- Clamps the inner rings of a saw spindle's two bearings against a spacer. Datum: rear face of the rear inner ring, z = 0, rearward positive.
- Spindle: 20 mm, with an M20 x 1 thread from z −0.5 to 9.
- Inner ring: 27 mm outside. The seal beside it must not be touched.
- Stationary cap round the nut: hole 34 mm, from z 1 to 4. It is fitted after the nut. Its four M4 button heads, 7.6 mm across, stand from z 4 to 6.2 at the corners of a 42 mm square.
- Belt pulley: begins at z 9.
- Tightening torque 30 N m, secured with threadlocker. A spanner must reach it.
- Turns at 3,000 rpm.
- Quantity: 50 a year.

There are 9 mm between bearing and pulley, and the nut uses 8.8 of them. At 30 N m it clamps with about 30 / (0.2 × 0.02) = 7.5 kN.

Its first millimetre is 26 mm across, so it presses on the 27 mm inner ring and stays off the seal. Behind that it grows to 30 mm, which leaves 2 mm all round in the cap's hole.

A hexagon over the whole length would take away metal where no spanner can reach once the cap is on. I mill two flats instead, 27 mm apart, over the last 4 mm. They start at z 4.8, just behind the cap. The cap's screw heads stand up to z 6.2, though, and leave a circle of only 52 mm between them, less than the head of a usual 27 mm spanner, which would grip just the last 2.6 mm. To turn the nut later, take off the pulley and those four screws first; a thin spanner then has the full 4 mm. The rest is turned from 303 stainless, and face and thread are cut in one chucking so that the nut presses squarely.

CAD program (OpenSCAD, mm):

```openscad
// Spindle nut.

$fn = 96;

LEAD_IN = 0.5;
BEARING_BORE = 20;
NOSE_COLLAR = [26, 2];
SPINDLE_NUT_D = 30;
SPINDLE_NUT_L = 8.8;
SPINDLE_NUT_FLATS = 27;
SPINDLE_NUT_FLAT_L = 4;
eps = 0.01;

// A rising run of an outline along a shaft, with its ends chamfered.
function outside(d, z0, z1, c0 = LEAD_IN, c1 = LEAD_IN) = concat(
    c0 > 0 ? [[d - 2 * c0, z0]] : [],
    [[d, z0 + c0], [d, z1 - c1]],
    c1 > 0 ? [[d - 2 * c1, z1]] : []
);

// A falling run of an outline along a bore, with its mouths chamfered.
function inside(d, z1, z0, c1 = LEAD_IN, c0 = LEAD_IN) = concat(
    c1 > 0 ? [[d + 2 * c1, z1]] : [],
    [[d, z1 - c1], [d, z0 + c0]],
    c0 > 0 ? [[d + 2 * c0, z0]] : []
);

// A box between two values on each axis.
module block(x, y, z) {
    translate([min(x), min(y), min(z)])
        cube([abs(x[1] - x[0]), abs(y[1] - y[0]), abs(z[1] - z[0])]);
}

// Revolves an outline of (diameter, z) about z.
module turned(corners) {
    rotate_extrude()
        polygon([for (c = corners) [c[0] / 2, c[1]]]);
}

module nut() {
    difference() {
        turned(concat(
            outside(NOSE_COLLAR[0], 0, 1, 0.3, 0),
            outside(SPINDLE_NUT_D, 1, SPINDLE_NUT_L, 0.3),
            inside(BEARING_BORE, SPINDLE_NUT_L, 0)
        ));
        for (side = [-1, 1])
            block([-20, 20],
                  [side * SPINDLE_NUT_FLATS / 2, side * 20],
                  [SPINDLE_NUT_L - SPINDLE_NUT_FLAT_L, SPINDLE_NUT_L + eps]);
    }
}

nut();
```
